The shaft turns a robot joint's gear at up to 3,030 rpm with 2.4 Nm. A 21 mm tube with wires passes through it. Positions run from the gear end:

- ball bearings 30 x 42 x 7 at 0 and 73.2 mm
- gear input: 32 mm bore, 8 to 17 mm, four M2.5 threads on a 40 mm circle facing the motor
- seal lip for 35 mm, 40.7 to 44.7 mm
- rotor: 32 mm bore, 49.7 to 71.7 mm
- loose brake parts with 30.2 mm bores, from 80.2 mm; two washers among them have tabs 2.8 mm wide that reach in to radius 14.2 mm, the first at 84.7 mm
- 1.5 mm circlip for a 30 mm shaft, at 89.4 mm
- encoder hub with a 25.04 mm spigot, 8 mm long, stopping on the end face at 92.4 mm

The brake slips at 2.1 Nm. Grease on the gear side. 12,000 a year.

Everything sits on one axis, so the shaft is turned from hollow C45 bar. The seal's track is hardened against wear, and the seats are ground.

Diameters fall toward both ends, so each part slides on from its own side. The 35 mm track ends in a step that stops the rotor, which is pressed on 0.04 mm tight. A 48 mm collar, 3 mm thick, takes the gear input's four screws.

The bore is 24 mm and leaves 1.5 mm round the tube. At the brake end the bore opens to 25 mm for the hub. A keyway 3 mm wide and 1 mm deep runs out at that end, so the tabbed washers slide in. It leaves 1.5 mm of wall over the hub's spigot, where the brake's 2.1 Nm gives only 2,100 / (2π × 13.7² × 1.5) = 1.2 MPa.

The part in build123d (millimetres):

```python
"""Large motor shaft. The gear end, from which the brief measures, lies at z = -58.2; z rises toward the brake end."""

import math
from build123d import *

class Sizes:
    """A named set of sizes."""

    def __init__(self, **sizes):
        self.__dict__.update(sizes)


EASE = 0.3
LEAD_IN = 0.5
SLIP = 0.04
PILOT = 0.02
LIGHT_PRESS = 0.015  # on the small motor shaft's thin, ground seats
BEARING_FIT = 0.012  # the outer rings slide in H7 seats
JOURNAL_FIT = 0.006  # k5
CLEARANCE = {2.5: 2.9, 3: 3.4, 4: 4.5, 5: 5.5, 6: 6.6}
LARGE_CLAMP = Sizes(rim=88, neck=83, bore=75, throat=68, outside=110, shoulder=112, screws=98, band=113)
TEETH = 16
SPIGOT_LENGTH = 7
WRIST_SCREWS = 8
LARGE = Sizes(
    name="Large", d=116, wall=4, port_d=LARGE_CLAMP.shoulder, blend=6, face=-63.5, end=-56, rim=37, slope=20,
    cap_screws={45: 16, 315: 16, 135: 30, 225: 30},
    cap_rows=[(56.8, 39, 20), (55.8, 47, 15), (54.2, 54.5, 11), (52, 59.5, 8.5), (48.5, 62.8, 7), (43, 64.2, 7)],
    gear=-50.7, flange_d=88, hub_d=30, hub=6, seal_od=111, seal=5,
    spline_od=85, spline=10, flex_d=62.4, brim=3, generator_d=61.2,  # size 25 strain wave gear
    roller_id=66, roller_od=110, roller_pcd=88, roller=20.7, outer_ring=19, floor=8,
    screw=4, screw_length=30, gear_pcd=102, gear_screws=12, spline_pcd=74, spline_screws=TEETH, spline_screw_length=25,
    tube_id=18, tube_od=21, shaft_id=24, journal=30, rotor_seat=32, lip_seat=35, lip_seal_od=45,
    bearing_od=42, bearing=7, collar_d=48, collar=3, cam_pcd=40, cam_screw=2.5, cam_screw_length=10,
    stator_od=80, stator_shrink=0.09, rotor_od=52, rotor_press=0.04, stack=22, winding=3, post_pcd=86, carrier_d=85,
    clutch_spring=Sizes(bore=30.4, d=41.6, sheet=0.55, free=6.7, fitted=2.7, newtons=300),
    bearing_spring=Sizes(bore=35, d=41.4, sheet=0.7, free=2.5, newtons=160),
    star_od=62, star_hub=44, washer_od=42, clip_groove=28.6, clip=1.5, tube_bearing_od=27, hub_seat=8,
    motor_ring=Sizes(bore=39, d=46, pairs=33, pole=2), output_ring=Sizes(d=34, pairs=32, pole=1.5),
    board_d=96, board_flat=42, boot=11,
    axis_socket=(-41.5, 0, 0), port_socket=(31, -12.5, 180), motor_socket=(19.5, 22.5, -35),  # x, y and facing
    axis_bus_socket=(-5.5, -18, -90), port_bus_socket=(37.5, -3.5, 0),
    rated=108, peak=150)
SMALL = Sizes(
    name="Small", d=77, wall=3.5, port_d=75, blend=5, face=-49, end=-48.3, rim=26, slope=23.5,
    cap_screws={60: 20, 300: 20, 180: 40},
    cap_rows=[(37.5, 28, 23.5), (36.7, 36, 16.5), (36, 44, 8.8), (34.2, 50.5, 2.8), (31.6, 54, 0.4), (27.5, 55.5, 0)],
    gear=-46, flange_d=58, hub_d=18, hub=10, seal_od=71, seal=4,
    spline_od=50, spline=6, flex_d=35.2, brim=2.4, generator_d=34,  # size 14 strain wave gear
    roller_id=38, roller_od=70, roller_pcd=54, roller=15.1, outer_ring=12, floor=6.5,
    screw=3, screw_length=20, gear_pcd=64, gear_screws=6, spline_pcd=44, spline_screws=WRIST_SCREWS, spline_screw_length=20,
    tube_id=10, tube_od=13, shaft_id=14, journal=17, rotor_seat=18, lip_seat=20, lip_seal_od=28,
    bearing_od=26, bearing=5, collar_d=23, collar=2,
    stator_od=50, stator_shrink=0.07, rotor_od=29, rotor_press=0.025, stack=15, winding=4, post_pcd=58, carrier_d=55,
    clutch_spring=Sizes(bore=17.4, d=23.6, sheet=0.3, free=4.3, fitted=2, newtons=80),
    bearing_spring=Sizes(bore=21, d=25.4, sheet=0.4, free=2.2, newtons=65),
    star_od=40, star_hub=26, washer_od=24, clip_groove=16.2, clip=1, tube_bearing_od=18, hub_seat=3.4,
    motor_ring=Sizes(bore=31, d=36, pairs=26, pole=2), output_ring=Sizes(d=29, pairs=32, pole=1.28),
    board_d=66, board_flat=26, boot=13.5,
    axis_socket=(-23, -7.6, 90), port_socket=(21.6, 2.6, 105), motor_socket=(17.8, 15.8, 15),  # x, y and facing
    axis_bus_socket=(-15.9, -3.2, 180), port_bus_socket=(24.1, -7.2, 15),
    rated=11, peak=28)
SPLINE_RECESS = 4.5
SEAL_LEAD_IN = (0.8, 2)
WEB = 4
WEB_RELIEF = 0.5
LIP_SEAL_SEAT = 3
CAM_SCREWS = 4
CARRIER = 4
CARRIER_LIP = 1.5
STANDOFF = 20
THRUST_RING = 2.5
STAR = 2
WASHER = 1
KEYWAY = Sizes(width=3, depth=1)
WAVE_GAP = 1.5
HUB = Sizes(spigot=25, wall=2, disc=1.5, floor=0.8, relief=0.4)
TUBE_BEARING = 4
MOTOR_RING = Sizes(thick=4, bed=0.5, chip=1.2)
OUTPUT_RING = Sizes(thick=2.2, behind=0.5, tracks=3.6, chip=0.9)
READER_GAP = 0.5  # to each chip at its highest; a gauge that stands on the standoffs holds both rings there while their adhesive sets
CAP_BOSS = 7
for s in (LARGE, SMALL):  # heights of the faces that the parts stack on
    s.front_bearing = s.gear - 0.5 - s.bearing
    s.tube_seat = s.front_bearing - WAVE_GAP
    s.ring = s.gear + s.spline
    s.cam_top = s.ring - 0.5
    s.web = s.ring + s.roller + s.brim
    s.seal_top = s.gear + SPLINE_RECESS - SEAL_LEAD_IN[1] + 0.1
    s.underside = s.face if s is LARGE else s.face - SPIGOT_LENGTH
    s.screw_seat = s.underside + s.screw + 0.2
    s.input_seal = s.web + WEB_RELIEF + LIP_SEAL_SEAT
    s.stator = s.web + WEB_RELIEF + WEB + 1 + s.winding
    s.carrier = s.stator + s.stack + s.winding + 3
    s.deck = s.carrier + CARRIER
    s.thrust = s.deck - CARRIER_LIP
    s.star = s.thrust + THRUST_RING
    s.keyway = s.star + STAR - 0.5
    s.clutch = s.star + STAR + WASHER
    s.washers = [s.star + STAR] + [s.clutch + s.clutch_spring.fitted] * (s is LARGE)  # the second backs a spring that is wider than the circlip
    s.circlip = s.star + STAR + len(s.washers) * WASHER + s.clutch_spring.fitted
    s.board = s.deck + STANDOFF
    s.motor_code, s.code = (s.board - ring.chip - READER_GAP for ring in (MOTOR_RING, OUTPUT_RING))
    s.shelf = s.motor_code - MOTOR_RING.thick - MOTOR_RING.bed
    s.tube_shoulder = s.code - OUTPUT_RING.thick - OUTPUT_RING.behind - TUBE_BEARING
    s.shaft_end = s.tube_shoulder - HUB.relief - HUB.floor
    s.catch_y = -s.star_od / 2 - 2.5
    s.cap_screw_at = s.d / 2 - s.wall - CAP_BOSS / 2
    s.bearing_seat = s.bearing_od + BEARING_FIT
    s.tube_bearing = Sizes(journal=s.tube_od - 1, bearing_od=s.tube_bearing_od, bearing=TUBE_BEARING)
    for b in (s, s.tube_bearing):
        b.inner_ring_od = round(b.journal + 0.32 * (b.bearing_od - b.journal), 1)
BOTTOM = (Align.CENTER, Align.CENTER, Align.MIN)


def polar(radius, angle, z=0):
    return radius * math.cos(math.radians(angle)), radius * math.sin(math.radians(angle)), z


def spaced(count, first=0):
    return [first + 360 * k / count for k in range(count)]


def half_section(corners):
    """The section of a round piece from (radius, z) corners; a third number chamfers a corner or, if negative, rounds it."""
    with BuildSketch(Plane.XZ) as section:
        Polygon(*[corner[:2] for corner in corners], align=None)
        for r, z, ease in (corner for corner in corners if len(corner) == 3):
            vertex = section.vertices().sort_by_distance((r, z, 0))[0]
            if ease > 0:
                chamfer(vertex, ease)
            else:
                fillet(vertex, -ease)
    return section.sketch


def motor_shaft_section(s, grinding=0):
    journal = (s.journal + JOURNAL_FIT) / 2 + grinding
    pilot = (s.rotor_seat - PILOT) / 2 if s is LARGE else (s.rotor_seat + LIGHT_PRESS) / 2 + grinding
    seat, brake = (s.rotor_seat + s.rotor_press) / 2 + grinding, (s.journal - SLIP) / 2
    track, rear, groove = s.lip_seat / 2 + grinding, s.thrust - s.bearing, s.circlip + s.clip
    if s is LARGE:
        socket, floor = HUB.spigot / 2 - grinding, s.shaft_end - s.hub_seat - 1
        end = [(brake, groove), (brake, s.shaft_end, EASE), (socket, s.shaft_end, EASE), (socket, floor), (s.shaft_id / 2, floor - LEAD_IN)]
    else:
        end = [(brake + grinding, groove), (brake + grinding, s.shaft_end, EASE), (s.shaft_id / 2, s.shaft_end, EASE)]
    return [(s.shaft_id / 2, s.front_bearing, EASE), (journal, s.front_bearing, LEAD_IN), (journal, s.front_bearing + s.bearing),
            (pilot, s.front_bearing + s.bearing), (pilot, s.cam_top), (s.collar_d / 2, s.cam_top, EASE),
            (s.collar_d / 2, s.cam_top + s.collar, EASE), (track, s.cam_top + s.collar), (track, s.stator, LEAD_IN),
            (seat, s.stator), (seat, rear), (journal, rear), (journal, s.thrust - 0.5), (brake, s.thrust),
            (brake, s.circlip - 0.1), (s.clip_groove / 2, s.circlip - 0.1), (s.clip_groove / 2, groove), *end]


def cam_holes(s, z):
    """The cam inside the flexible bearing is 45.2 across in size 25, and 25.1 in size 14, which leaves no room for threads."""
    return [polar(s.cam_pcd / 2, angle, z) for angle in spaced(CAM_SCREWS)] if s is LARGE else []


s = LARGE

with BuildPart() as shaft:
    revolve(half_section(motor_shaft_section(s)), Axis.Z)
    if s is LARGE:
        with Locations(*cam_holes(s, s.cam_top)):
            Cylinder(CLEARANCE[s.cam_screw] / 2, s.collar, align=BOTTOM, mode=Mode.SUBTRACT)
    with BuildSketch(Plane.YZ.offset(KEYWAY.depth - s.journal / 2)):
        with Locations((0, s.shaft_end)):
            SlotCenterToCenter(2 * (s.shaft_end - s.keyway), KEYWAY.width, rotation=90)
    extrude(amount=-KEYWAY.depth, mode=Mode.SUBTRACT)

result = shaft.part
```
